Owners lift this basket out of a pool robot to empty it; 40,000 are needed a year. Datum: pool floor under the robot's middle; x outward, y across, z up, in mm.
- Holds at least 2 litres, with 1 kg of wet debris.
- Passes 8 m³/h, half the pump's 16 as two baskets share it, through flat panes of 0.4 mm polypropylene cloth, fixed to it for good.
- Water enters from below through a riser, whose top at z 112 measures x 84 to 115.5, y ±82 outside; its sides widen downward by 1 degree.
- A rubber flap covers the inlet, on three Ø3.1 studs at x 109.5, y -60, 0 and 60.
- It stands on the riser. Ledges run beside its mouth at x 46 to 52, z 223.7, and at x 137 to 139. The lid closes on a plane at z 226 where x is 48.5, falling 5.8 degrees outward.
- Room: x from 52 to 113 at z 50, widening to 134 at z 115; over the ledges, x 48.6 to 145 and y ±157.6; elsewhere y ±140 below z 90, ±160 above.

Cloth and frame must weld together, so the frame is polypropylene like the cloth. It is injection moulded with walls of 2.4 mm, and every wall leans so that it draws off the core.

The floor steps over the riser at z 112 and drops to z 50 beside it. Above the step the inside averages 68 x 286 x 107 mm, or 2.1 litres, and the sump adds to that. A short skirt closes round the riser's outer edge.

Windows open all four walls. The eight in the inner wall and two large ones in the outer wall give 0.050 m²; 8 m³/h through them alone is 45 mm/s, and the end windows lower that further. The walls stay flat there, so the panes can be cut flat. Four slides form the windows.

The 2 mm rim follows the lid's plane and spans both ledges. The inlet has three 3.2 mm holes for the flap's studs.

CAD program (CadQuery, mm):

```python
"""Basket."""

import math
import cadquery as cq

DRAFT = 1
INTAKE_X = (82.4, 116.5)
INTAKE_Z = 112
BASKET, BASKET_Y, BASKET_CORNER = [(50, 101), (74, 103), (102, 123), (232, 131.5)], (136, 151), 6  # the end walls are flat, from the floor up
BASKET_X, BASKET_LEAN = 56.5, 1.1  # the inner wall at the floor, and its draft
BASKET_WALL = 2.4
MESH_LAP = 2.5
INNER_WINDOWS, INNER_PITCH, INNER_WIDE = ((60, 110), (121, 208)), 64, 54
OUTER_WINDOWS, OUTER_Y, SUMP_WINDOWS, SUMP_Y = (123, 203), (5, 130), (77, 99), (90, 128)
RIM_X, RIM_Y, RIM_TOP, RIM_FALL = (48.5, 142), 157, 226, 5.8  # the rim falls outward by RIM_FALL degrees
INLET_X, INLET_Y, INLET_Z = 84, 82, INTAKE_Z
FLAP_X, FLAP_STUDS = (77, 114), [(109.5, y) for y in (-60, 0, 60)]


def slope(angle):
    return math.tan(math.radians(angle))


def brick(x0, x1, y0, y1, z0, z1):
    return cq.Workplane("XY", origin=(x0, y0, z0)).box(x1 - x0, y1 - y0, z1 - z0, centered=False)


def outline(z, x0, x1, y0, y1, r=0):
    wire = cq.Wire.makePolygon([(x0, y0, z), (x1, y0, z), (x1, y1, z), (x0, y1, z)], close=True)
    return wire.fillet2D(r, wire.Vertices()) if r else wire


def stack(*rows):
    """Straight walls through rounded rectangles (z, x0, x1, y0, y1, r)."""
    return cq.Workplane(obj=cq.Solid.makeLoft([outline(*row) for row in rows], True))


def pad(x0, x1, y0, y1, z0, z1, r=0, draft=DRAFT):
    """A rib, block or pocket with its root at z0, narrowing toward z1."""
    t = abs(z1 - z0) * slope(draft)
    return stack((z0, x0, x1, y0, y1, r), (z1, x0 + t, x1 - t, y0 + t, y1 - t, r and max(r - t, 0.3)))


def rim_plane(lift=0):
    """The sloping top of the right basket's rim."""
    fall = math.radians(RIM_FALL)
    return cq.Plane(
        origin=(RIM_X[0], 0, RIM_TOP + lift),
        xDir=(math.cos(fall), 0, -math.sin(fall)),
        normal=(math.sin(fall), 0, math.cos(fall)),
    )


def below_rim(lift=0):
    return cq.Workplane(rim_plane(lift)).center(50, 0).rect(300, 500).extrude(-300)


def basket_x(z):
    return BASKET_X - (z - BASKET[0][0]) * slope(BASKET_LEAN)


def basket_y(z):
    return BASKET_Y[0] + (BASKET_Y[1] - BASKET_Y[0]) * (z - BASKET[0][0]) / (BASKET[-1][0] - BASKET[0][0])


def basket_front(z):
    """The outer wall at that height."""
    (z0, x0), (z1, x1) = next(rows for rows in zip(BASKET, BASKET[1:]) if z <= rows[1][0])
    return x0 + (x1 - x0) * (z - z0) / (z1 - z0)


def basket_body(by, top=0):
    """The right basket's tapering well, drawn in by a wall."""
    levels = [z + rise for (z, _), rise in zip(BASKET, (by, 0.4 * by, 0.4 * by, top))]
    rows = [
        (z, basket_x(z) + by, x - by, by - basket_y(z), basket_y(z) - by, BASKET_CORNER - by)
        for z, (_, x) in zip(levels, BASKET)
    ]
    inlet = pad(INLET_X - 1.5 - by, 160, -INLET_Y - 1.5 - by, INLET_Y + 1.5 + by, 40, INLET_Z + by, 3 + by)
    return stack(*rows).cut(inlet)


def end_window(z0, z1, by):
    """Corners (x, z) of a window in an end wall, which stays by clear of the wall's round corners."""
    levels, margin = [z0, *(z for z, _ in BASKET if z0 < z < z1), z1], BASKET_CORNER + by
    return [(basket_front(z) - margin, z) for z in levels] + [(basket_x(z) + margin, z) for z in (z1, z0)]


rim = pad(*RIM_X, -RIM_Y, RIM_Y, 208, 230, 3).intersect(below_rim()).cut(below_rim(-2))
skirt = pad(INTAKE_X[1] - 0.4, INTAKE_X[1] + 1.8, -INLET_Y - 3, INLET_Y + 3, INLET_Z + 1, INLET_Z - 9)  # closes round the riser

basket = (
    basket_body(0)
    .intersect(below_rim())
    .union(rim)
    .union(skirt)
    .cut(basket_body(BASKET_WALL, 1))
)

# Windows for the mesh in the inner and end walls
for z0, z1 in INNER_WINDOWS:
    inner = (
        cq.Workplane("YZ", origin=(20, 0, (z0 + z1) / 2))
        .rarray(INNER_PITCH, 1, 4, 1)
        .rect(INNER_WIDE, z1 - z0)
        .extrude(39.5)
    )
    end = (
        cq.Workplane("XZ", origin=(0, 131, 0))
        .polyline(end_window(z0, z1, MESH_LAP + 0.5))
        .close()
        .extrude(-59)
    )
    basket = basket.cut(inner).cut(end).cut(end.mirror("XZ", (0, 0, 0)))

# Windows in the outer wall
for window in (brick(121, 170, *OUTER_Y, *OUTER_WINDOWS), brick(95, 170, *SUMP_Y, *SUMP_WINDOWS)):
    basket = basket.cut(window).cut(window.mirror("XZ", (0, 0, 0)))

# Inlet and the holes for the flap's studs
inlet = brick(INLET_X + 3, FLAP_X[1] - 8, 7 - INLET_Y, INLET_Y - 7, INLET_Z - 1, INLET_Z + 4)
studs = cq.Workplane("XY", origin=(0, 0, INLET_Z - 1)).pushPoints(FLAP_STUDS).circle(3.2 / 2).extrude(5)
basket = basket.cut(inlet).cut(studs)

result = basket
```
